- This pinion turns the steering gear of a barn robot. With its cross pin drawn, it must idle on the locked motor shaft while a person steers by hand.
- Datum: the gear's lower face, which is level with the shaft's shoulder.
- Gear: module 3, 150 teeth, 20° pressure angle, 28 mm wide, centre distance 255 mm.
- Shaft: 20 mm diameter, 60 mm long above the shoulder, with a 10 mm cross hole at 49 mm.
- A sheet guard lies 32 to 33.5 mm up, with a 50 mm hole. Above it a removable cap leaves 46.8 mm across, up to 64 mm.
- Hand tool: a 30 mm open spanner from above, 15 N·m.
- Peak torque 16 N·m, reversing all day; greased, damp air.
- 400 a year.

A centre distance of 255 mm at module 3 leaves 20 teeth beside the gear's 150. The pinion's teeth meet 7.5 times as often as the gear's, so it is C45, hobbed and then hardened. The bore is ground afterwards, because hardening distorts it and the pinion must idle on the shaft.

The teeth are 30 mm wide, 2 more than the gear, and end below the guard. A 40 mm hub carries on through the guard's hole to 60 mm, so pin and spanner are reached with only the cap off.

The top 22 mm of the hub has flats 30 mm apart. The cross hole goes through the flats, which gives the pin's head and clip a flat seat. At 16 N·m the pin sees 16 / 0.02 = 800 N in each shear plane, or 10 MPa.

The model, in CadQuery:

```python
"""Pinion."""

import math
import cadquery as cq

MODULE = 3
PINION_TEETH = 20
BACKLASH = 0.15
PINION_W = 30
PINION_BORE = 20
PINION_HUB = (40, 30)
PINION_FLATS = (30, 22)
PINION_L = PINION_W + PINION_HUB[1]
PINION_PIN_Z = PINION_L - PINION_FLATS[1] / 2
CLEVIS_PIN = 10


def polar(radius, degrees):
    return radius * math.cos(math.radians(degrees)), radius * math.sin(math.radians(degrees))


def gear_outline(teeth):
    """Involute teeth of 20 degrees, one of them on +x."""
    pitch, pressure = MODULE * teeth / 2, math.radians(20)
    base, root, tip = pitch * math.cos(pressure), pitch - 1.25 * MODULE, pitch + MODULE

    def half_angle(r):
        roll = math.acos(min(base / r, 1))
        return math.degrees((math.pi * MODULE / 2 - BACKLASH) / (2 * pitch) + math.tan(pressure) - pressure - math.tan(roll) + roll)

    start = max(base, root)
    flank = (start + tip) / 2
    wire = cq.Workplane("XY").moveTo(*polar(root, -half_angle(start)))
    for k in range(teeth):
        middle = 360 * k / teeth
        if k:
            wire = wire.lineTo(*polar(root, middle - half_angle(start)))
        if start > root:
            wire = wire.lineTo(*polar(start, middle - half_angle(start)))
        wire = (
            wire.threePointArc(polar(flank, middle - half_angle(flank)), polar(tip, middle - half_angle(tip)))
            .threePointArc(polar(tip, middle), polar(tip, middle + half_angle(tip)))
            .threePointArc(polar(flank, middle + half_angle(flank)), polar(start, middle + half_angle(start)))
        )
        if start > root:
            wire = wire.lineTo(*polar(root, middle + half_angle(start)))
    return wire.close()


def pinion_profile(bore, tip):
    """The half section of the turned pinion, chamfers included."""
    hub, edge = PINION_HUB[0] / 2, 0.5 + (PINION_BORE - bore) / 2
    return [
        (bore / 2 + edge, 0),
        (tip / 2, 0),
        (tip / 2, PINION_W),
        (hub + 1, PINION_W),
        (hub, PINION_W + 1),
        (hub, PINION_L - 1),
        (hub - 1, PINION_L),
        (bore / 2 + edge, PINION_L),
        (bore / 2, PINION_L - edge),
        (bore / 2, edge),
    ]


flats, high = PINION_FLATS
turned = (
    cq.Workplane("XZ")
    .polyline(pinion_profile(PINION_BORE, 2 * MODULE * PINION_TEETH))
    .close()
    .revolve(360, (0, 0, 0), (0, 1, 0))
)
flat_cuts = (
    cq.Workplane("XY", origin=(0, 0, PINION_L - high))
    .pushPoints([(s * flats, 0) for s in (-1, 1)])
    .rect(flats, PINION_HUB[0])
    .extrude(high)
)
pin_hole = (
    cq.Workplane("YZ", origin=(0, 0, PINION_PIN_Z))
    .circle(CLEVIS_PIN / 2)
    .extrude(PINION_HUB[0], both=True)
)

result = (
    gear_outline(PINION_TEETH)
    .extrude(PINION_L)
    .intersect(turned)
    .cut(flat_cuts)
    .cut(pin_hole)
)
```
